An intermediate gear in a gear case turns on a fixed axle between two steel plates. Design the axle. Datum: the top plate's outer face.

- Each plate is 18.2 mm thick and bored 35 mm; the space between them is 80 mm.
- The gear's ball bearing has a bore of 35 mm, is 34.9 mm wide and sits in the middle of the space, between loose spacers.
- The driving and driven gears lie on opposite sides, so their tooth forces add: 17.5 kN in normal work, 35 kN at peak, reversing.
- The axle must go in from above with the gear in place, and must neither turn nor drop.
- On the top plate, a neighbouring plate's edges pass 35.8 and 37.5 mm from the axle's centre.
- Nothing may stand out below the lower plate.
- The case is filled with grease.
- 60 a year.

The load reverses with each bend, so the axle is held at both ends and made of 42CrMo4, turned in one piece with its flange.

The shank is 34.97 mm, a sliding fit in bearing and plates, so it can be pushed in from above. It is 116 mm long against 116.4 mm through both plates, and ends just inside the lower face.

At the 35 kN peak, with supports 98.2 mm apart and the load spread over the bearing's 34.9 mm, the moment is 35 × (98.2/4 − 34.9/8) = 707 N·m. The shank's 4,200 mm³ turn that into 168 MPa, and half as much in normal work.

The flange stops it from dropping, and two M6 screws through it stop it from turning. It is 68 mm across: its radius of 34 mm passes the nearest edge by 1.8 mm. The shank's end is chamfered 1 mm to find the bores.

CAD program (build123d, mm):

```python
"""Idler axle."""

import math
from build123d import *

CLEARANCE = {3: 3.4, 4: 4.5, 5: 5.5, 6: 6.6, 8: 9, 10: 11, 12: 13.5, 16: 17.5}
RUNNING = 0.03
X, Y, Z = Vector(1, 0, 0), Vector(0, 1, 0), Vector(0, 0, 1)
CUT = Mode.SUBTRACT
AXLE_D = 35


def polar(radius, degrees, centre=(0, 0)):
    return centre[0] + radius * math.cos(math.radians(degrees)), centre[1] + radius * math.sin(math.radians(degrees))


def circle_of(diameter, count, start=0, centre=(0, 0)):
    return [polar(diameter / 2, start + 360 * k / count, centre) for k in range(count)]


def about(middle, width):
    return middle - width / 2, middle + width / 2


def ends(span):
    """A span is (from, to), or a width about zero."""
    return sorted(span) if isinstance(span, (tuple, list)) else about(0, span)


def across(axis, offset):
    """The sketch plane across an axis: (y, z) across X, (x, z) across Y, (x, y) across Z."""
    return Plane.YZ.offset(offset) if axis == X else Plane.XZ.offset(-offset) if axis == Y else Plane.XY.offset(offset)


def rod(d, axis, spots, span, mode=Mode.ADD):
    """Round bosses along an axis, at one spot or a list of them."""
    low, high = ends(span)
    with BuildSketch(across(axis, low)) as sketch:
        with Locations(*(spots if isinstance(spots, list) else [spots])):
            Circle(d / 2)
    extrude(sketch.sketch, high - low, dir=axis, mode=mode)


def bore(d, axis, spots, span):
    rod(d, axis, spots, span, CUT)


def spun(*corners, mode=Mode.ADD):
    """A section of (diameter, z) revolved about z; a corner's third number is its chamfer."""
    with BuildSketch(Plane.XZ) as sketch:
        Polygon(*[(c[0] / 2, c[1]) for c in corners], align=None)
        for d, z, size in (c for c in corners if len(c) > 2 and c[2]):
            chamfer(sketch.vertices().sort_by_distance((d / 2, z, 0))[0], size)
    revolve(sketch.sketch, Axis.Z, mode=mode)


d = AXLE_D - RUNNING
length = 116
flange = 68
thick = 6
holes = 6
circle = 52

with BuildPart() as part:
    spun((0, -length), (d, -length, 1), (d, 0), (flange, 0, 0.5), (flange, thick, 1), (0, thick))
    bore(CLEARANCE[holes], Z, circle_of(circle, 2), (0, thick))

result = part.part
```
